Last wheel and output shaft of a small servo. Heights from the wheel's underside, mm:

- Driver: 7 teeth, module 0.4, 25 degrees, shift +0.3, 3.78 over the tips, at 5.65, z = -0.3 to 3.6. Step 3:1, backlash 0.03.
- Sensor shaft from below, steel, 1.3 across, ending at 3.55; flat 0.4 from the axis, starting at 1.55 and facing away from the driver at mid-travel. It follows without turning play and helps to hold the gear upright, but takes no push; it floats 0.15 each way.
- Support below at -0.03.
- Ball bearing, bore 5, z = 4.35 to 6.35; inner ring to 5.9 across.
- Stops at 95 degrees each way, reaching in to 4.65 radius; wall at 5.05.
- Horns above 7.05: 20 serrations, 4.8 over tips, 4.4 at roots, 2.8 high, with a 1.7 x 5 tapping screw.

150 N mm at stall, 39 N at the teeth. 1,000,000 yearly.

One PA6 moulding joins wheel, journal and spline. All three lie in the same half of the mould, so they run true to each other.

The 21 teeth are 4.1 mm wide and 9.06 mm over the tips, so they pass inside the stops. A nib of 4.95 mm radius, 30 degrees wide, doesn't. It replaces teeth on the side that never meets the driver, and hides the gate in a well.

The journal is 4.97 mm and slides in the bearing while dry. Damp PA6 grows by about 0.7%, which makes it 5.005 mm; it then grips the inner ring lightly, which does no harm, as the two turn together. A 5.7 mm shoulder touches only the inner ring and takes pulls.

The socket is round for its first 1.95 mm, so the shaft's full section takes the tilt. Above that, its flat is 0.04 mm tight, which removes turning play. The socket ends 0.4 mm above the shaft. A push lands on the support below before the shaft's float is used up.

A ring 2.5 mm deep is cored out under the wheel against sink. The screw's pilot is 1.35 mm wide and 5 deep.

CAD program (CadQuery, mm):

```python
"""Output gear."""

import math
import cadquery as cq


class Mesh:
    def __init__(self, module, pressure_angle, face, teeth, tips, shift):
        self.module, self.pressure_angle, self.face = module, pressure_angle, face
        self.teeth, self.tips, self.shift = teeth, tips, shift


LEAD_IN = 0.2
BORE_LEAD_IN = 0.12
PIN_X, OUTPUT_X, MOTOR_X = 0, 5.65, -5.55
MESHES = (  # from the motor to the output
    Mesh(0.2, 20, 0.6, (9, 47), (2.36, 9.48), 0.55),
    Mesh(0.2, 20, 0.9, (11, 45), (2.72, 9.36), 0.2),
    Mesh(0.25, 25, 2.1, (11, 35), (3.3, 8.94), 0),
    Mesh(0.4, 25, 4.1, (7, 21), (3.78, 9.06), 0.3),
)
PINION, WHEEL = 0, 1
FACES = [mesh.face for mesh in MESHES]
TIP_CLEARANCE, BACKLASH = 0.06, 0.03
RUN_PLAY = 0.03  # of bores and journals, whose ground core pins and cavities hold 0.01
STACK_GAP = 0.03
OUTPUT_FLOAT = 0.2
WHEEL_GAP = 0.3  # more than two wheels can float and tilt toward each other
PRESS = 0.03  # on the steel shafts, where shoulders or a flat carry the load
FIRST_WHEEL_Z = 15.15
WHEEL_Z = [FIRST_WHEEL_Z + sum(FACES[:k]) + k * WHEEL_GAP for k in range(4)]
AXES_X = (MOTOR_X, PIN_X, OUTPUT_X, PIN_X, OUTPUT_X)  # motor pinion, gears 1 to 3, output
GATE_WELL_D, GATE_WELL_DEPTH, GATE_D, GATE_PIP = 1.4, 0.25, 0.4, 0.15  # wells under the wheels hide the pips of the torn gates
NIB_GATE_R = 3.9
SPLINE_D, SPLINE_ROOT, SPLINE_TEETH = 4.8, 4.4, 20  # 4.8 mm micro servo spline
SPLINE_FROM, SPLINE_TOP, SPLINE_CROWN = 26.7, 29.5, 0.7
HORN_PILOT, HORN_PILOT_DEPTH = 1.35, 5
BEARING_BORE = 5
BEARING_Z = 24
SHOULDER_D = 5.7
SHOULDER_Z = BEARING_Z - OUTPUT_FLOAT + 2 * STACK_GAP
NIB_R = 4.95
NIB_ARC = 30
HUB_D, RIM_D, RIM_DEPTH = 3.6, 5.6, 2.5  # ring cored out under the output wheel
SOCKET_RELIEF = 0.4  # the gear never bottoms on the potentiometer's shaft
POT_SHAFT_D, POT_SHAFT_FLAT, POT_SHAFT_TOP = 1.3, 0.4, 23.2
POT_FLAT_FROM = 21.2  # deep in the gear, so that the full round takes the output's tilt
FLAT_CRUSH = 0.04  # the output gear is this tight on the flat, so that it has no turning play


def polar(radius, degrees):
    return radius * math.cos(math.radians(degrees)), radius * math.sin(math.radians(degrees))


def sector(inner, outer, start, arc):
    """A piece of a ring about the origin."""
    middle, end = start + arc / 2, start + arc
    return (
        cq.Workplane("XY")
        .moveTo(*polar(inner, start))
        .lineTo(*polar(outer, start))
        .threePointArc(polar(outer, middle), polar(outer, end))
        .lineTo(*polar(inner, end))
        .threePointArc(polar(inner, middle), polar(inner, start))
        .close()
    )


def flatted(diameter, flat):
    """A circle with one flat at x = flat."""
    half = math.sqrt((diameter / 2) ** 2 - flat**2)
    return cq.Workplane("XY").moveTo(flat, -half).threePointArc((-diameter / 2, 0), (flat, half)).close()


def tip_radius(stage, member):
    return MESHES[stage].tips[member] / 2


def involute(angle):
    return math.tan(angle) - angle


def gear_outline(stage, member):
    """Involute teeth with full-round roots, of a mesh's pinion or wheel, with the middle of one tooth on +x."""
    mesh = MESHES[stage]
    teeth, angle = mesh.teeth[member], math.radians(mesh.pressure_angle)
    centres = abs(AXES_X[stage + 1] - AXES_X[stage])
    base_r = mesh.module * teeth / 2 * math.cos(angle)
    tip_r, root_r = tip_radius(stage, member), centres - tip_radius(stage, 1 - member) - TIP_CLEARANCE
    working = math.acos(mesh.module * sum(mesh.teeth) / 2 * math.cos(angle) / centres)
    shifts = (sum(mesh.teeth) * (involute(working) - involute(angle)) - BACKLASH / mesh.module) / (2 * math.tan(angle))
    shift = mesh.shift if member == PINION else shifts - mesh.shift

    def obliquity(radius):
        return math.acos(min(base_r / radius, 1))

    def half_tooth(radius):
        return (math.pi / 2 + 2 * shift * math.tan(angle)) / teeth + involute(angle) - involute(obliquity(radius))

    def flank(radius, side, tooth):
        return polar(radius, tooth * 360 / teeth + side * math.degrees(half_tooth(radius)))

    foot_r = root_r
    for _ in range(10):  # where an arc through the root's floor is tangent to both flanks
        half_gap = math.pi / teeth - half_tooth(foot_r)
        foot_r = root_r / (math.cos(half_gap) - math.sin(half_gap) * math.tan(math.pi / 4 - (half_gap + obliquity(foot_r)) / 2))
    start_r = max(base_r, foot_r)
    radii = [start_r + (tip_r - start_r) * share for share in (0, 0.15, 0.4, 0.7, 1)]
    outline = cq.Workplane("XY").moveTo(*flank(start_r, -1, 0))
    for k in range(teeth):
        outline = (
            outline.spline([flank(radius, -1, k) for radius in radii[1:]], includeCurrent=True)
            .threePointArc(polar(tip_r, k * 360 / teeth), flank(tip_r, 1, k))
            .spline([flank(radius, 1, k) for radius in radii[-2::-1]], includeCurrent=True)
            .threePointArc(polar(root_r, (k + 0.5) * 360 / teeth), flank(start_r, -1, k + 1))
        )
    return outline.close()


def spline_outline(z):
    """The output's serrations at height z."""
    step = 360 / SPLINE_TEETH
    tooth = [(SPLINE_ROOT, -0.5), (SPLINE_D, -0.14), (SPLINE_D, 0.14)]
    points = [polar(d / 2, (k + share) * step) for k in range(SPLINE_TEETH) for d, share in tooth]
    return cq.Workplane("XY", origin=(0, 0, z)).polyline(points).close()


def gate_well():
    well = cq.Solid.makeCone(GATE_WELL_D / 2, GATE_WELL_D / 2 - GATE_WELL_DEPTH / 2, GATE_WELL_DEPTH)
    pip = cq.Solid.makeCone(GATE_D / 2, GATE_D / 2 + GATE_PIP / 3, GATE_PIP, cq.Vector(0, 0, GATE_WELL_DEPTH - GATE_PIP))
    return cq.Workplane(obj=well).cut(cq.Workplane(obj=pip))


shoulder, collar, top, flat_from, socket = (z - WHEEL_Z[3] for z in (SHOULDER_Z, SPLINE_FROM, SPLINE_TOP, POT_FLAT_FROM, POT_SHAFT_TOP))
crown = cq.Workplane("XY").circle(SPLINE_D / 2 + 0.1).extrude(top).faces(">Z").edges().fillet(SPLINE_CROWN + 0.1)
spline = spline_outline(collar).extrude(top - collar).intersect(crown)

journal_r = (BEARING_BORE - RUN_PLAY) / 2  # slides in the bearing while dry
gear = (
    cq.Workplane("XZ")
    .polyline(
        [
            (0, 0),
            (SHOULDER_D / 2, 0),
            (SHOULDER_D / 2, shoulder),
            (journal_r, shoulder),
            (journal_r, collar - 0.3),
            (journal_r - 0.07, collar),
            (0, collar),
        ]
    )
    .close()
    .revolve(360, (0, 0, 0), (0, 1, 0))
    .union(gear_outline(3, WHEEL).extrude(FACES[3]))
    .union(sector(RIM_D / 2, NIB_R, -NIB_ARC / 2, NIB_ARC).extrude(FACES[3]))
    .union(spline)
    .cut(cq.Workplane("XY").circle(RIM_D / 2).circle(HUB_D / 2).extrude(RIM_DEPTH))
    .cut(cq.Workplane("XY").circle((POT_SHAFT_D - PRESS) / 2).extrude(flat_from + SOCKET_RELIEF))
    .cut(flatted(POT_SHAFT_D - PRESS, POT_SHAFT_FLAT - FLAT_CRUSH).extrude(socket + SOCKET_RELIEF))
    .cut(cq.Workplane(obj=cq.Solid.makeCone(POT_SHAFT_D / 2 + BORE_LEAD_IN, POT_SHAFT_D / 2 - PRESS, LEAD_IN)))
    .cut(gate_well().translate((NIB_GATE_R, 0, 0)))
    .faces(">Z")
    .workplane(origin=(0, 0, top))
    .cskHole(HORN_PILOT, HORN_PILOT + 0.2, 90, HORN_PILOT_DEPTH)
)

result = gear
```
